- A dark ring round the base of an indoor robot. Twelve infrared rangers look out through it, so it must pass infrared and hide what lies behind.
- Datum: the robot's vertical axis and the floor.
- Below: a ring with a ledge at z 91, from radius 190.5 to 192.7. Inside the ledge a lip rises to z 94; its outside leans from radius 190.5 to 190.4, with a 0.3 mm radius at its foot.
- Above: two body shells, 3.2 mm thick, of 188 outside radius at z 114. Their lower edges run from about z 114 at front and back to z 116 at the sides. No gap may show there.
- Inside: rubber boots round the emitters press lightly on it between z 95 and 104.
- It is held only between these neighbours, and gets knocks from shoes and bags.
- 2,000 a year.

The ring has to pass infrared and take kicks, so I mould it in infrared-clear black polycarbonate, in one piece: a joint would cross some ranger's view or show.

The wall is 2 mm, thinning to 1.8 at the very top and to 1.6 at the foot. The foot, radius 191.1 to 192.7, stands on the ledge with 0.6 mm to the foot of the lip. From there the face bows gently inward to radius 188 at z 113.8, flush with the shells.

A full 2 mm at the foot would be too tight on the lip: the inside leans in faster than the lip does, and of 0.2 mm at the lip's foot only 0.03 mm would be left at z 94. Shrinkage that varies by 0.1% moves either ring by 0.19 mm at this radius, so many bands would jam and stand off the ledge. The inside is therefore cut back by 0.4 mm from the foot up to z 94.5, and the cut ends in a 0.5 mm radius, as a sharp step would start a crack. That leaves 1.6 mm of wall there and 0.44 mm of gap at the lip's top, against 0.38 mm if both rings vary the wrong way. The lip centres the band only roughly, and the boots, which press on it from all round, bring it to the middle.

The shells' edges rise toward the sides, so a plain top would leave an open slit of about 2 mm. A shoulder therefore steps in to radius 183.8, and a lip leans on up to z 120 behind the shells. It closes the slit and traps the band without screws. The shoulder's two inside corners, below where it meets the face and above where it meets the lip, have a radius of 0.8 mm, as polycarbonate cracks from sharp ones when kicked.

Everything narrows upward, so the core draws straight out below and no slides are needed. Six pin gates sit on the lip's top, which touches nothing, and keep the flow short round a ring 385 mm across.

The part in build123d (millimetres):

```python
"""Sensor band. Infrared-clear; it stands on the base ring, and the torso shells close over its lip."""

from build123d import *

BASE_R = 193
RING_TOP_Z = 91
BAND_TOP_Z, BAND_FOOT_R, BAND_TOP_R, BAND_BOW_R, BAND_WALL, BAND_LIP = 114, BASE_R - 0.3, 188, 90, 2, 6
ROOT_R = 0.8  # in the shoulder's inside corners
RELIEF_FOOT, RELIEF_END, RELIEF_R = (191.1, RING_TOP_Z), (190.8, 94.5), 0.5  # r, z; the radius in which it ends


def band_body(inset=0.0):
    """The band's outside, or with an inset a surface within its wall."""
    foot, lip, top = (BAND_FOOT_R - inset, RING_TOP_Z), BAND_TOP_R - 4.2 - inset, BAND_TOP_Z - 0.2 - inset
    with BuildPart() as body:
        with BuildSketch(Plane.XZ) as section:
            with BuildLine():
                brim = (BAND_TOP_R - 0.7 * inset, top)
                RadiusArc(foot, brim, inset - BAND_BOW_R)
                Polyline(brim, (lip + 0.3 * inset, top), (lip - 2.8, BAND_TOP_Z + BAND_LIP), (0, BAND_TOP_Z + BAND_LIP), (0, RING_TOP_Z), foot)
            make_face()
            fillet(section.vertices().sort_by_distance(brim if inset else (lip, top))[0], ROOT_R)
        revolve(axis=Axis.Z)
    return body.part


with BuildPart() as band:
    add(band_body())
    add(band_body(BAND_WALL), mode=Mode.SUBTRACT)
    with BuildSketch(Plane.XZ) as relief:  # clears the base ring's lip, however much the two have shrunk
        Polygon((0, RELIEF_FOOT[1]), RELIEF_FOOT, RELIEF_END, (0, RELIEF_END[1]), align=None)
        fillet(relief.vertices().sort_by_distance(RELIEF_END)[0], RELIEF_R)
    revolve(axis=Axis.Z, mode=Mode.SUBTRACT)

result = band.part
```
